Drone propeller blades swing on pins so that they can be stowed. 7,200 pins a year.

Heights are from the lower hub plate's underside:
- lower hub plate from 0 to 6 mm, with an 8.00 mm bore
- wave washer of 8.4 mm bore from 6 to 7.2 mm, and on it the blade with a bronze bush of 8 mm bore, up to 14.7 mm
- upper hub bar from 14.7 to 18.7 mm, with an 8.03 mm bore; nothing may stand above it
- motor lid 5 mm under the lower plate. It is screwed to that plate after the pin is in.

The blade pulls sideways with up to 2.1 kN at 3,800 rpm, and swings about 94° each way. The pin must not work out in either direction, whatever happens to a screw or a thread locker. It sees spray and washing water, with no lubrication.

The safest fastener here is none. A head 11 mm in diameter and 4.8 mm high fills the 5 mm between hub plate and motor lid with 0.2 mm to spare: the plate stops the pin going up, the lid stops it going down, and there is no thread to loosen.

The shank is 7.97 mm, a sliding fit in the 8 mm bores, and 18.7 mm long, so it ends flush with the bar. A 0.6 mm chamfer leads it into the bush.

It is held on both sides of the blade. In shear it sees 2,100 / (2 x 50 mm²) = 21 MPa. Taken as a beam between the middles of plate and bar, 13.7 mm apart, with the load halfway, it bends to 2,100 x 13.7 / 4 / 49.7 mm³ = 145 MPa, under the yield of 303 stainless, about 240 MPa.

That steel resists the spray and turns freely, which suits a small round piece made from bar by the thousand.

The model, in CadQuery:

```python
"""Blade pin. Its head is shut in between lower hub plate and motor lid, so it can work out neither way.
The plate's underside lies at z = 57 (HUB_Z)."""

import cadquery as cq

BELL_TOP = 52
HUB_Z = 57
HUB_T = 6
HUB_BAR_T = 4
BLADE_PIN_D = 8
BLADE_ROOT_T = 6.5
BUSH_FLANGE = (15, 1)
WAVE_GAP = 1.2
BLADE_Z = HUB_Z + HUB_T + WAVE_GAP + BLADE_ROOT_T / 2
HUB_BAR_Z = BLADE_Z + BLADE_ROOT_T / 2 + BUSH_FLANGE[1]
PIN_R, PIN_HEAD_R, PIN_FOOT, PIN_TOP = BLADE_PIN_D / 2 - 0.015, 5.5, BELL_TOP + 0.2, HUB_BAR_Z + HUB_BAR_T
PIN_OUTSIDE = [(PIN_R - 0.6, PIN_TOP), (PIN_R, PIN_TOP - 0.6), (PIN_R, HUB_Z), (PIN_HEAD_R, HUB_Z), (PIN_HEAD_R, PIN_FOOT)]


def spun(points):
    """Revolves (radius, place along the axis) points."""
    return cq.Workplane("XZ").polyline(points).close().revolve(360, (0, 0, 0), (0, 1, 0))


result = spun(PIN_OUTSIDE + [(0, PIN_FOOT), (0, PIN_TOP)])
```
